The top plate of a small tracked robot carries the user's electronics. Positions are x from the centre line (left positive) and y to the rear.
- Stands on four posts, M2.5, at x ±25, y -51.5 and 78.
- Tracks run past at x ±48.5.
- Takes boards by M3 screws on 10 mm centres, not all of them used, in rows at y 78, 70, 60, 50, 30, 15, -5, -15, -25, -35 and -45, and at these points off the rows: (±18, 49), (17, 41), (-36, 35.5), (-30.5, 35.5), (25, 35.5), (-36, 7.5), (-30.5, 2.5), (25, 2.5), (15, -7.5), (0, -26).
- Micro servo at (0, -49.5): opening 12.5 x 23, long side along y, screws 28 apart.
- Rocker switch at (-30, -35.5): opening 14 x 19.5, long side along y.
- Leads with 2.54 mm square plugs come up from below.
- A hand leans on the middle with 100 N; boards weigh 0.3 kg.
- Bare solder joints may touch it. 2,000 a year.

Solder joints may touch the plate, so it should insulate, and nearly a hundred openings should cost little. Laser-cut plywood does both. Only the two 2 mm servo holes are drilled.

The plate is 80 x 149 mm, which leaves 8.5 mm to each track, with the nose corners cut off. I choose 4 mm for the leaning hand. At y = 2.5 two slots and two holes leave 49 mm of width, so 50 N x 54 mm / (49 x 4² / 6) = 21 MPa. At 3 mm it would be 37, too near what plywood stands. The face grain must run along y, and the cutting drawing must say so: across it, 4 mm three-ply birch stands only about 10 MPa, and the plate would break under the hand.

The 76 board holes are 3.4 mm, and the post holes 2.9. Eight slots of 12 x 5 mm let the plugs through. The holes at (±18, 49) run into their neighbours in the row at y = 50, and the one at (17, 41) runs into a slot. I accept that, since a board uses one or the other. The switch window leaves 3 mm of wood at the edge.

The part in CadQuery (millimetres):

```python
"""Deck."""

import cadquery as cq

THICK = 4
M25_HOLE = 2.9
M3_HOLE = 3.4
HULL_W = 80
NOSE_Y = -66
TAIL_Y = 83
GRID = 10
POST_X, POST_YS = 25, (-51.5, 78)
POSTS = [(side * POST_X, y) for side in (1, -1) for y in POST_YS]
DECK_NOSE_W, DECK_NOSE_R, DECK_TAIL_R = 40, 3, 1
FULL_ROW = range(-35, 36, GRID)
DECK_ROWS = {  # y: the x of its holes; those off the grid take the screws of the buyer's boards
    78: (-15, -5, 5, 15),
    70: FULL_ROW,
    60: FULL_ROW,
    50: FULL_ROW,
    49: (-18, 18),
    41: (17,),
    35.5: (-36, -30.5, 25),
    30: FULL_ROW,
    15: (-35, -25, -5, 5, 25, 35),
    7.5: (-36,),
    2.5: (-30.5, 25),
    -5: (-35, -25, -15, -5, 5, 25, 35),
    -7.5: (15,),
    -15: FULL_ROW,
    -25: (25, 35),
    -26: (0,),
    -35: (-15, 15, 25, 35),
    -45: (25, 35),
}
SLOT_L, SLOT_W, SLOT_R, SLOT_X, SLOT_YS = 12, 5, 1, 10, (41, 21.5, 2, -26)
SERVO_W, SERVO_L, SERVO_Y = 12.5, 23, -49.5  # window for an SG90 micro servo
SERVO_SCREWS, SERVO_HOLE = 28, 2
SWITCH_W, SWITCH_L, SWITCH_AT = 14, 19.5, (-30, -35.5)  # window for a KCD1 rocker switch

half, nose = HULL_W / 2, DECK_NOSE_W / 2
slots = (
    cq.Workplane("XY")
    .pushPoints([(side * SLOT_X, y) for side in (1, -1) for y in SLOT_YS])
    .rect(SLOT_L, SLOT_W)
    .extrude(THICK)
    .edges("|Z")
    .fillet(SLOT_R)
)
deck = (
    cq.Workplane("XY")
    .polyline([(-half, TAIL_Y), (-half, POST_YS[0]), (-nose, NOSE_Y), (nose, NOSE_Y), (half, POST_YS[0]), (half, TAIL_Y)])
    .close()
    .extrude(THICK)
    .edges("|Z and (not >Y)")
    .fillet(DECK_NOSE_R)
    .edges("|Z and >Y")
    .fillet(DECK_TAIL_R)
    .cut(slots)
)
deck = (
    deck.faces(">Z")
    .workplane(origin=(0, 0, THICK))
    .moveTo(0, SERVO_Y)
    .rect(SERVO_W, SERVO_L)
    .moveTo(*SWITCH_AT)
    .rect(SWITCH_W, SWITCH_L)
    .cutThruAll()
    .pushPoints([(x, y) for y, xs in DECK_ROWS.items() for x in xs])
    .hole(M3_HOLE)
    .pushPoints(POSTS)
    .hole(M25_HOLE)
    .pushPoints([(0, SERVO_Y + side * SERVO_SCREWS / 2) for side in (1, -1)])
    .hole(SERVO_HOLE)
)

result = deck
```
